This is the operator's console front on a floor-standing machine, 120 a year. Hands and sleeves touch it all day.

It fits between two side cheeks 1,194 mm apart. Datum is their lower front corner and the machine's middle. The cheeks' outline runs 210 mm back along the bottom, 90 mm straight up in front, then slopes to a point 50 mm back and 170 mm up, where the deck's edge lies behind it. The underside must be closed.

The slope carries two push buttons at the left, a display in the middle, and three buttons and an emergency stop at the right. Buttons and stop need 22.5 mm holes; the stop has a 60 mm legend. The display needs a 126 × 46 mm opening. A pendant socket sits on a 100 × 76 mm plate behind the upright face, centred 498 mm left and 42 mm up, and its plug needs room. An M4 earth stud goes in the underside.

Bottom, front and slope can be one sheet with two bends, so no seam faces the operator. It is 1.5 mm DC01, laser-cut, bent and powder coated. At 1,193 mm long it has 0.5 mm of play at each cheek.

The slope is 94 mm deep, enough for the stop's 60 mm legend. The stop sits 548 mm right of the middle, at the end of the row, where a hand finds it without looking. The three buttons beside it are 43 mm apart, the nearest 65 mm from the stop. The left pair is 54 mm apart.

The pendant's opening is 76 × 58 mm, which leaves 12 mm of the socket's plate behind the sheet at each side. Its centre lies 5 mm below the plate's, so the opening ends 8 mm above the lower edge, clear of the bend.

The outer edges, including those of the pendant opening, are broken by 0.3 mm for the operator's hands. The earth stud's 4 mm hole is in the bottom, out of sight.

The model, in CadQuery:

```python
"""Fascia."""

import math

import cadquery as cq

SHEET = 1.5
PLATE = 3
EDGE_BREAK = 0.3  # on the cut edges that a hand meets
WIDTH = 1200
DECK_Z = 800
FASCIA_STUD_AT = (400, 130)
CONSOLE_OUT, CONSOLE_Z, KNEE, SLOPE_RUN = 210, 630, 90, 50
CONSOLE_H = DECK_Z - CONSOLE_Z
CONSOLE_LINE = [(SLOPE_RUN, CONSOLE_H), (0, KNEE), (0, 0), (CONSOLE_OUT, 0)]
SLOPE = cq.Plane((0, SLOPE_RUN / 2, (KNEE + CONSOLE_H) / 2), (1, 0, 0), (0, KNEE - CONSOLE_H, SLOPE_RUN))
BUTTON_XS, STOP_BUTTON_X, BUTTON_HOLE = (-520, -466, 397, 440, 483), 548, 22.5  # IEC 60947-5-1 panel holes
DISPLAY_CUT = (126, 46)
PORT_AT, PORT_WINDOW, PORT_DROP = (-498, 42), (76, 58), 5  # the recess ends just above the lower bend


def rounded(w, h, r):
    return cq.Sketch().rect(w, h).vertices().fillet(r)


# Bent sheet: the front follows the console line, and the metal lies behind it
lean = math.atan2(SLOPE_RUN, CONSOLE_H - KNEE)
back = [
    (CONSOLE_OUT, SHEET),
    (SHEET, SHEET),
    (SHEET, KNEE - SHEET * math.tan(lean / 2)),
    (SLOPE_RUN + SHEET * math.cos(lean), CONSOLE_H - SHEET * math.sin(lean)),
]
fascia = (
    cq.Workplane("YZ")
    .polyline(CONSOLE_LINE + back)
    .close()
    .extrude((WIDTH - 2 * PLATE - 1) / 2, both=True)
)
fascia = fascia.edges("|X").edges(">>Y[1]").fillet(SHEET)
fascia = fascia.edges("|X").edges("<Y").fillet(2 * SHEET)

port = (
    cq.Workplane("XZ", origin=(PORT_AT[0], 0, PORT_AT[1] - PORT_DROP))
    .placeSketch(rounded(*PORT_WINDOW, 2))
    .extrude(-SHEET)
)
fascia = fascia.cut(port)

# The chamfer runs on along the tangent edges, round the bends and the window corners
fascia = (
    fascia.faces("<Y").edges("|Z")
    .add(fascia.edges(">Z"))
    .add(fascia.faces("<Z").edges(">Y"))
    .chamfer(EDGE_BREAK)
)

buttons = (
    cq.Workplane(SLOPE)
    .pushPoints([(x, 0) for x in (*BUTTON_XS, STOP_BUTTON_X)])
    .circle(BUTTON_HOLE / 2)
    .extrude(-SHEET)
)
display = cq.Workplane(SLOPE).placeSketch(rounded(*DISPLAY_CUT, 1)).extrude(-SHEET)
stud = cq.Workplane("XY").pushPoints([FASCIA_STUD_AT]).circle(4 / 2).extrude(SHEET)
fascia = fascia.cut(buttons).cut(display).cut(stud)

result = fascia
```
